A finger grip for the adjusting needle of an air throttle.

- Datum: a shoulder on the brass needle. Above it stands a knurled end, 3.1 mm across and 3 mm long.
- The needle has a 4 mm thread below the shoulder.
- Below the datum is a lock nut with a round recess, 9 mm across at the rim and 8.7 mm at the floor. With the needle shut, the knob dips 0.2 mm into it and must turn there freely.
- Normal torque is about 0.05 N m; a firm hand may reach 0.25 N m.
- The knob must stay on without glue or a screw.
- Room above: 6 mm from the datum.
- Quantity: 12,000 a year.

The lock nut's recess limits the diameter. At 8.2 mm the knob turns in it with 0.25 mm to spare on each side. It is 4.2 mm high, enough to cover the knurl and leave about 1 mm of plastic over it.

The hole is 3 mm, so the 3.1 mm knurl bites as it is pressed in. At 0.25 N m the shear round the knurl is 250 / (π x 3 x 3 x 1.5) = 6 MPa, which acetal bears. The hole is 3.1 mm deep, so the knob seats on the shoulder and not on the needle's end.

Fourteen shallow flutes, about 0.3 mm deep, give the fingers a hold. They widen toward the top and the outside narrows, so the part draws off in one direction. The upper edge is rounded by 0.5 mm for the fingertips, and the top has a shallow dish.

At this volume it is injection moulded, with a core pin for the hole.

The model, in build123d:

```python
"""Knob."""

import math
from build123d import *

KNURL_D = 3
KNURL_L = 3
KNOB_D = 8.2
KNOB_H = 4.2
KNOB_FLUTES = 14
KNOB_FLUTE_D = 0.8
KNOB_DISH_D, KNOB_DISH = 6.4, 0.15
DRAFT = math.tan(math.radians(1))
BASE = (Align.CENTER, Align.CENTER, Align.MIN)
TOP = (Align.CENTER, Align.CENTER, Align.MAX)

with BuildPart() as knob:
    Cone(KNOB_D / 2, KNOB_D / 2 - DRAFT * KNOB_H, KNOB_H, align=BASE)
    fillet(knob.edges().sort_by(Axis.Z)[-1], 0.5)
    with PolarLocations(KNOB_D / 2 + 0.1, KNOB_FLUTES, start_angle=180 / KNOB_FLUTES):
        Cone(KNOB_FLUTE_D / 2, KNOB_FLUTE_D / 2 + 2 * DRAFT * KNOB_H, KNOB_H, align=BASE, mode=Mode.SUBTRACT)
    Cylinder(KNURL_D / 2, KNURL_L + 0.1, align=BASE, mode=Mode.SUBTRACT)
    with Locations((0, 0, KNOB_H)):
        Cone(KNOB_DISH_D / 2 - KNOB_DISH, KNOB_DISH_D / 2, KNOB_DISH, align=TOP, mode=Mode.SUBTRACT)

result = knob.part
```
